Each front corner of a spraying drone's frame is a hollow section with an open top, which needs a cover that also carries a satellite antenna's foot. From the arm's hinge axis, with x outboard and y aft in mm, the openings lie within (-124, -46), (-69, -49), (-20, -98), (3, -110), (20, -93), (12, -15), (3, -15), (-4, -20), (-27, 7), (-20, 25), (-72, 49), (-101, 49) and (-124, 8); M5 threads wait at (-112, -41), (-76, -41), (-106, 44) and (-66, 42), and the hinge pin's 24 mm head at the origin must stay free; close to it a narrow strip of the openings may stay bare. The antenna's foot is 50 mm across with a 24 mm bore for the cable, stands at (-87, 5), and is held from below by two M4 screws 36 mm apart along x; a knock can put 5.5 N m on it. Rain and chemicals fall on the cover, and 600 are needed a year, half of them for left corners.

A flat cover is enough, so I cut it by laser from 2 mm 5052, then tumble and anodise it against the chemicals. A flat plate can also be turned over, so one drawing serves left and right.

The antenna's foot sets the thickness. A knock of 5.5 N m splits to both sides of the foot, and 2.75 N m on about 60 mm of width gives 2,750 / (60 × 2² / 6) = 69 MPa, well under the sheet's yield of about 190.

The outline follows the corner's openings and steps back round the hinge pin, leaving at least 3 mm to its head. Beside the pin, a strip of opening about 4 mm wide stays bare. The four M5 holes are 5.5 mm and the two for the antenna's foot 4.5. Between those two, a 26 mm hole clears the foot's bore, so that no edge of the sheet touches the cable.

The part in CadQuery (millimetres):

```python
"""Front cap."""

from math import cos, radians, sin
import cadquery as cq

SIDES = (1, -1)
CLEAR = {3: 3.4, 4: 4.5, 5: 5.5, 6: 6.6, 8: 9.0, 10: 11.0, 12: 12.5}
HINGE_OFFSET = 42  # from the hinge pin to the arm's axis
FOLD = 135
CORNER_FACE = -50
RAIL_X = -87
CAP_SCREWS = [(-112, -41), (-76, -41), (-106, 44), (-66, 42)]
CAP_T = 2
ROOT_BASE = -26
ROOT_END = 88
ROOT_WALL = 10
SOCKET_W = 70
ANTENNA_AT = (RAIL_X, 5)
ANTENNA_SCREW = 18


def root(a, b):
    """A point of the hinge root in the corner's plan: a along the unfolded arm, b toward the pin."""
    turn = radians(90 - FOLD)
    return a * cos(turn) - (b - HINGE_OFFSET) * sin(turn), a * sin(turn) + (b - HINGE_OFFSET) * cos(turn)


ROOT_OUT = -SOCKET_W / 2 - ROOT_WALL
ROOT_START = -CORNER_FACE / sin(radians(FOLD - 90)) - HINGE_OFFSET + ROOT_OUT


def outline(corners, t):
    """A polygon plate; a third number rounds that corner."""
    plate = cq.Workplane("XY").polyline([c[:2] for c in corners]).close().extrude(t / 2, both=True)
    for c in corners:
        if len(c) > 2:
            plate = plate.edges(cq.selectors.NearestToPointSelector((c[0], c[1], 0))).fillet(c[2])
    return plate


def corner_plate(corners, t, holes=()):
    plate = (
        outline(corners, t)
        .faces(">Z").workplane(origin=(0, 0, 0))
        .pushPoints(CAP_SCREWS).hole(CLEAR[5])
    )
    for x, y, d in holes:
        plate = plate.faces(">Z").workplane(origin=(0, 0, 0)).pushPoints([(x, y)]).hole(d)
    return plate


CELL_COVER = [(-127, -50, 4), (-68, -50, 6), (-12, 6, 6), (-7, 30, 10), (-22, 44, 10), (-62, 53, 6), (-115, 53, 4), (-115, 36, 6), (-127, 12, 6)]

x, y = ANTENNA_AT
corners = [CELL_COVER[0], (*root(ROOT_START, ROOT_OUT), 6), (*root(ROOT_END, ROOT_OUT), 4), (*root(ROOT_END, -5), 8), (*root(27, 44), 2), (*root(12, 26), 8), (*root(-13, 26), 8),
           (*root(-17, HINGE_OFFSET + 12), 2), (*root(ROOT_BASE, HINGE_OFFSET + 11), 4), *CELL_COVER[-4:]]

result = corner_plate(corners, CAP_T, [(x, y, 26), *[(x + s * ANTENNA_SCREW, y, CLEAR[4]) for s in SIDES]])
```
